A 10 kg drone battery is lowered by its handle between two frame members, often a bit off target. We need the piece that catches it, leads it in and carries its rests. The datum is the battery's centre, on top of the members.

The battery is 90 mm along x and 210 mm along y. It should still find its way when 10 mm off in any direction, and end within about 0.5 mm. Its lid comes to rest on four spacers, 27 mm high and 14 mm across, at (±60, ±60), each held by an M4 screw from below. The members cover x = 67 to 93 on both sides. Rivet nuts with 11 mm flanges, 1 mm high, stand on them at (80, ±46) and (-80, ±28); the feet of plug and latch are screwed down there, on top of your piece. Spray and mud reach it. 300 a year.

One sheet can do all of it. I laser-cut a 184 x 242 mm plate from 1.9 mm 5052-H32, an alloy that bends without cracking, and bend four guides up out of its own window, so no guide has to be made and fixed separately.

Each tongue is 50 mm wide and is bent past upright, so it leans 25° outward. At its narrowest it stands 0.5 mm from the battery; at its tip it is 10.2 mm away, which gives the 10 mm of catch along y. The tips end 25.5 mm above the members. The lid settles at 1.9 + 27 = 28.9 mm, so it clears them by 3 mm.

Along x plain spacers would leave only 8 mm, 2 mm too little: they begin at 60 - 7 = 53 mm, 8 mm from the battery, and stand higher than the tips, so a battery that is further off would land on them. Taller tongues would hit the lid, whose ledges reach x = ±68. So I ask the spacers' designer for a chamfer of 2.5 mm at 45° round their tops. The flat tops then begin at 55.5 mm, 10.5 mm from the battery, and one that is 10 mm off slides down the chamfers to 8 mm, where the tongues take over. The lid still rests on tops 9 mm across, about 50 mm² each round the M4 thread, which is ample for nylon or metal. Until the spacers have this chamfer, the catch along x stays at 8 mm.

The spacers stand just inside the members' edges, where their screws' heads have room under the sheet; they are fitted before the plate is laid on the members. Each carries about 25 N only 7 mm out from the support, which thin sheet bears easily. Holes of 11.3 mm let the plate lie flat round the rivet nuts' flanges, and the feet of plug and latch then clamp it.

CAD program (FreeCAD, mm):

```python
"""Battery funnel."""

import math
import FreeCAD as App
import Part
from FreeCAD import Vector

FRAME_X = 63
HALF_LENGTH = 262
FRONT_X = FRAME_X + HALF_LENGTH
MIDDLE_X = 165
BATTERY_X = (MIDDLE_X + FRONT_X) / 2
CASE_X = 45
CASE_Y = 105
CRADLE_X = 92
GUIDE_X = CASE_X + 0.5
GUIDE_Y = CASE_Y + 0.5
FUNNEL_T, FUNNEL_R, FUNNEL_Y, FLARE, FLARE_W, FLARE_LENGTH = 1.9, 2, 121, 25, 50, 22  # its tongues catch a battery that is 10 off; along x only 8, unless the rests' tops are chamfered by 2.5
RESTS = [(x, y) for x in (-60, 60) for y in (-60, 60)]
DOCK_YS = (46, 28)
CLEAR = {3: 3.4, 4: 4.5, 5: 5.5, 6: 6.6, 8: 8.5}


def polar(radius, degrees, about=(0, 0)):
    return about[0] + radius * math.cos(math.radians(degrees)), about[1] + radius * math.sin(math.radians(degrees))


def oblong(x, y, radius, height):
    """A plate centred on the origin, with rounded corners."""
    box = Part.makeBox(2 * x, 2 * y, height, Vector(-x, -y, 0))
    return box.makeFillet(radius, [e for e in box.Edges if e.BoundBox.ZLength > height / 2])


def drill(spots, d, height):
    return [Part.makeCylinder(d / 2, height, Vector(x, y, 0)) for x, y in spots]


DOCK_SCREWS = [(x - BATTERY_X, s * y) for x, y in zip((FRONT_X, MIDDLE_X), DOCK_YS) for s in (-1, 1)]


def flared_tongues(face, thickness, radius, width, turn):
    """Two tongues, bent up out of a window and on past upright: they lead the battery to this face."""
    root = face + radius + thickness
    centre = (root, radius + thickness)

    def point(spot):
        return Vector(spot[0], -width / 2, spot[1])

    def bend(r):
        """The start, middle and end of a bend, and the tip of the flare beyond it."""
        end = polar(r, 180 - FLARE, centre)
        spots = (polar(r, 270, centre), polar(r, 225 - FLARE / 2, centre), end, polar(FLARE_LENGTH, 90 - FLARE, end))
        return [point(spot) for spot in spots]

    outer, inner = bend(radius + thickness), bend(radius)
    low, high = point((root + 2, 0)), point((root + 2, thickness))
    profile = Part.Wire([
        Part.makeLine(low, outer[0]),
        Part.Arc(*outer[:3]).toShape(),
        Part.makeLine(outer[2], outer[3]),
        Part.makeLine(outer[3], inner[3]),
        Part.makeLine(inner[3], inner[2]),
        Part.Arc(inner[2], inner[1], inner[0]).toShape(),
        Part.makeLine(inner[0], high),
        Part.makeLine(high, low),
    ])
    tongue = Part.Face(profile).extrude(Vector(0, width, 0))
    return [tongue.rotated(Vector(0, 0, 0), Vector(0, 0, 1), angle) for angle in (turn, turn + 180)]


# Lies on the cross members, round the flanges of their rivet nuts
x, y = (face + FUNNEL_R + FUNNEL_T + 2 for face in (GUIDE_X, GUIDE_Y))
part = oblong(CRADLE_X, FUNNEL_Y, 40, FUNNEL_T)
part = part.cut(oblong(x, y, 3, FUNNEL_T))
tongues = []
for face, turn in ((GUIDE_X, 0), (GUIDE_Y, 90)):
    tongues += flared_tongues(face, FUNNEL_T, FUNNEL_R, FLARE_W, turn)
part = part.multiFuse(tongues).removeSplitter()
part = part.cut(drill(DOCK_SCREWS, 11.3, FUNNEL_T) + drill(RESTS, CLEAR[4], FUNNEL_T))

result = part.removeSplitter()
Part.show(result)
```
